Something on the carriage of a linear axis has to interrupt the light beams of three fork sensors as it passes at 500 mm/s. Heights are from the machine bed, distances from the carriage's side, which is flush with the body's.

The carriage's side has two M4 threads at height 62, 24 apart along the travel. The forks open upward. Their slot is 5 wide, centred 13.7 out, with its floor at height 35 and its top at 42.5. The rail that holds them rises to 46 against the body. The load plate passes at 77.

The two outer sensors are limits, 444 apart, centred on the travel of the two threads' midpoint. Each must trip when the carriage is 202 from mid-stroke. There is no load but its own weight and a stray knock. Dry, indoors, 600 a year.

The limits fix the length. Each lies 222 mm from mid-travel and must trip at 202 mm, so the blade reaches 20 mm each way from the screws' midpoint: 40 mm in all.

The blade has to stand away from the carriage and reach down over the sensor rail, so the part is a Z. It is a laser-cut strip of 1.5 mm DC01 steel with two opposite bends, zinc plated. A folded strip costs little, and steel stands a knock without staying bent as easily as soft aluminium.

The blade's middle is 13.7 mm out, which leaves 1.75 mm on each side in the 5 mm slot. Its tip is at 36.5 mm, so it dips 6 mm into the fork and stays 1.5 mm off the floor. The step between the bends passes at 48.5 mm, 2.5 mm over the rail.

The upper leg ends at 68 mm, well under the load plate. Two 4.5 mm holes leave a little play for setting.

The model, in build123d:

```python
"""Sensor flag. A Z of sheet on the carriage's side, whose blade runs through the forks."""

import math
from build123d import *

CLEAR = {3: 3.4, 4: 4.5, 5: 5.5, 6: 6.6}


def both(x, others):
    """Places to the left and right of the centre plane."""
    return [(side * x, v) for side in (-1, 1) for v in others]


WIDTH = 135
HALF = WIDTH / 2
SENSOR_RAIL_FACE = 7
FORK_W = 13.4
FORK_X = HALF + SENSOR_RAIL_FACE + FORK_W / 2
FLAG_L = 40
FLAG_T = 1.5
FLAG_R = 1.5
FLAG_Z = (36.5, 48.5, 68)
FLAG_HOLES = both(12, [62])
DOWN = (Align.CENTER, Align.CENTER, Align.MAX)
FACING = {"+Z": (0, 0, 0), "-Z": (180, 0, 0), "+Y": (-90, 0, 0), "-Y": (90, 0, 0), "+X": (0, 90, 0)}


def at(x, y, z, facing="+Z"):
    """A place whose z axis faces that way."""
    return Location((x, y, z), FACING[facing])


def on(facing, level, places):
    """Places on a face: level is its coordinate, and each place gives the other two."""
    k = "XYZ".index(facing[1])
    return [at(*p[:k], level, *p[k:], facing) for p in places]


def outline(corners, plane=Plane.XZ):
    """A sketch through corners (u, v) or (u, v, radius)."""
    with BuildSketch(plane) as sketch:
        Polygon(*[c[:2] for c in corners], align=None)
        for r in sorted({c[2] for c in corners if len(c) > 2}):
            fillet([v for v in sketch.vertices() if any(c[2:] == (r,) and math.dist(c[:2], (v.X, v.Y)) < 1e-6 for c in corners)], r)
    return sketch.sketch


def bored(places, d, depth):
    """Plain holes and counterbores."""
    with Locations(*places):
        Cylinder(d / 2, depth, align=DOWN, mode=Mode.SUBTRACT)


(tip, step, top), blade = FLAG_Z, FORK_X - HALF - FLAG_T / 2
with BuildPart() as flag:
    extrude(outline([(0, top), (0, step, FLAG_R + FLAG_T), (blade, step, FLAG_R), (blade, tip), (blade + FLAG_T, tip),
                     (blade + FLAG_T, step + FLAG_T, FLAG_R + FLAG_T), (FLAG_T, step + FLAG_T, FLAG_R), (FLAG_T, top)]), FLAG_L / 2, both=True)
    bored(on("+X", FLAG_T, FLAG_HOLES), CLEAR[4], FLAG_T)

result = flag.part
```
